- Carries a 5 kg box of pneumatic valves on top of a robot's elbow casing.
- Datum: the middle of four M6 threads in a flat pad on the casing, 60 mm apart lengthwise and 30 mm across. The pad ends 49 mm behind the datum.
- The box's floor is 250 x 164 mm. It is centred 74 mm behind the datum and has holes over the same four threads.
- Beside the pad, and under the box, turns the lower arm's round hub. Its top is 21 mm above the pad.
- A 20 mm cable entry in the floor, with a 25 mm grommet, lies 119 mm behind the datum and 56 mm to the left; it must stay reachable from below.
- Swinging loads up to 3 g. Painted, oily surroundings. 600 a year.

Height decides this part. The box's floor overhangs a turning hub that stands 21 mm above the pad, so a 25 mm bar lifts the floor clear by 4 mm.

Most of the box lies behind the pad, so the bar runs on beneath it. It is 200 mm long and reaches 154 mm behind the middle of the screws, 105 mm past the pad's edge. Even if the whole 150 N of a 3 g swing acted at that end, bending would be 16 N·m, or 3 MPa. Strength is no issue, and aluminium 6061 keeps the weight down.

A width of 50 mm covers the screw pattern and ends 18.5 mm short of the grommet. Four plain 6.6 mm holes, set toward the front end, let the same long screws clamp box, rail and casing together.

Flat bar comes in this section, so the piece is sawn and drilled, with no milling.

CAD program (FreeCAD, mm):

```python
"""Box rail. Its origin is the middle of its underside, with +x to the front; the brief's datum lies at x = 54."""

import FreeCAD as App
import Part
from FreeCAD import Vector

CLEAR = {3: 3.4, 4: 4.5, 5: 5.5, 6: 6.6, 8: 9, 10: 11, 12: 13.5, 16: 18}


def grid(us, vs):
    return [(u, v) for u in us for v in vs]


RAIL_PAD = 80
BOX_LINE = -30  # y of the middle line of box and rail, in the casing's coordinates, as are RAIL_SPOTS and RAIL_AT
RAIL_SPOTS = grid((-56, 4), (BOX_LINE - 15, BOX_LINE + 15))
RAIL_SIZE, RAIL_AT = (200, 50, 25), (-80, BOX_LINE, RAIL_PAD)

length, width, height = RAIL_SIZE
rail = Part.makeBox(length, width, height, Vector(-length / 2, -width / 2, 0))
holes = [
    Part.makeCylinder(CLEAR[6] / 2, height + 1, Vector(x - RAIL_AT[0], y - RAIL_AT[1], height), Vector(0, 0, -1))
    for x, y in RAIL_SPOTS
]

result = rail.cut(holes)
Part.show(result)
```
